- Top cover of a connector box that holds 220 V sockets and a small 24 V board, under a water tank that may drip.
- Datum: the middle of the box, which is 520 mm long and 134 mm wide.
- Rubber seals stand 2 mm proud of each short end and should be sheltered from drips.
- Eight M4 screws at x = ±254 and ±56 mm, y = 29.5 and -55 mm, each landing on a nylon stop 7.5 mm across and running on through it into the steel base.
- Between the stops it squeezes a foam gasket from 3 to 2 mm.
- Status lamps on the board must be readable with the box shut. A clear pane, 76 mm square and centred at x = 0, y = -21 mm, is bonded on top.
- It must be earthed. The box's M5 earth stud stands inside it at x = 100, y = -55 mm. 30 a year.

A cover near mains voltage should be metal that can be earthed, and this one gets wet, so I use galvanised steel. The screws reach the earthed base below, but they clamp the cover on nylon stops, which creep, so the contact under their heads can slacken: they are no earth to rely on. So the cover has an M5 x 10 weld stud on its underside at x = 150, y = -48 mm, and a 2.5 mm² green-and-yellow lead runs from there to the box's earth stud, 250 mm long so that the cover can be laid aside. A toothed washer and a nut hold the lead's ring on the cover's stud, and its other ring goes under the nut of the box's stud. With the box shut, the cover's stud ends 18 mm above the floor, clear of the cables. Welded, it needs no hole that drips could pass; the zinc is ground off at its foot first, and welding by capacitor discharge leaves the zinc on top whole. The cover is otherwise a flat laser-cut blank with no bends, which is the cheapest form at 30 a year.

The sheet is 2.66 mm thick. Between screws up to 198 mm apart, only its own stiffness keeps the foam squeezed.

The blank is 532 × 134 mm. It overhangs each end by 6 mm, so drips fall clear of the seals. The eight holes are 4.5 mm, and the 7.5 mm stops bear on the metal round them. The window is 64 mm square with 4 mm corners, so the pane laps it by 6 mm all round for the sealant.

The model, in CadQuery:

```python
"""Box lid. It overhangs the cable seals. The origin lies 387 mm toward +y from the middle of the box, and z = 0 is the lid's underside."""

import cadquery as cq

CLEAR = {3: 3.4, 4: 4.5, 5: 5.5, 6: 6.6, 8: 9, 16: 17.5}
SADDLE_BOLTS = (357.5, 442)
BOX_L = 520
BOX_OUT = 454
BOX_IN = 320
BOX_T = 2.66
GLAND_T = 12
POST_X = 56
LID_OVER = 6
WINDOW_W = 64
WINDOW_AT = 408
LID_STUD, LID_STUD_AT = (5, 10), (150, -435)  # M5 x 10 weld stud for the lid's earth lead
BOX_BOLTS = [(s * (BOX_L - GLAND_T) / 2, -m) for s in (-1, 1) for m in SADDLE_BOLTS]
POSTS = [(s * POST_X, -m) for s in (-1, 1) for m in SADDLE_BOLTS]
LID_BOLTS = BOX_BOLTS + POSTS
BOX_W, BOX_MIDDLE = BOX_OUT - BOX_IN, (BOX_OUT + BOX_IN) / 2

lid = (
    cq.Workplane("XY", origin=(0, -BOX_MIDDLE, 0))
    .box(BOX_L + 2 * LID_OVER, BOX_W, BOX_T, centered=(True, True, False))
    .edges("|Z")
    .fillet(2)
)
bolt_holes = cq.Workplane("XY").pushPoints(LID_BOLTS).circle(CLEAR[4] / 2).extrude(BOX_T)
window = (
    cq.Workplane("XY", origin=(0, -WINDOW_AT, 0))
    .box(WINDOW_W, WINDOW_W, BOX_T, centered=(True, True, False))
    .edges("|Z")
    .fillet(4)
)
# hangs from the underside
stud = cq.Workplane("XY").center(*LID_STUD_AT).circle(LID_STUD[0] / 2).extrude(-LID_STUD[1])

result = lid.cut(bolt_holes).cut(window).union(stud)
```
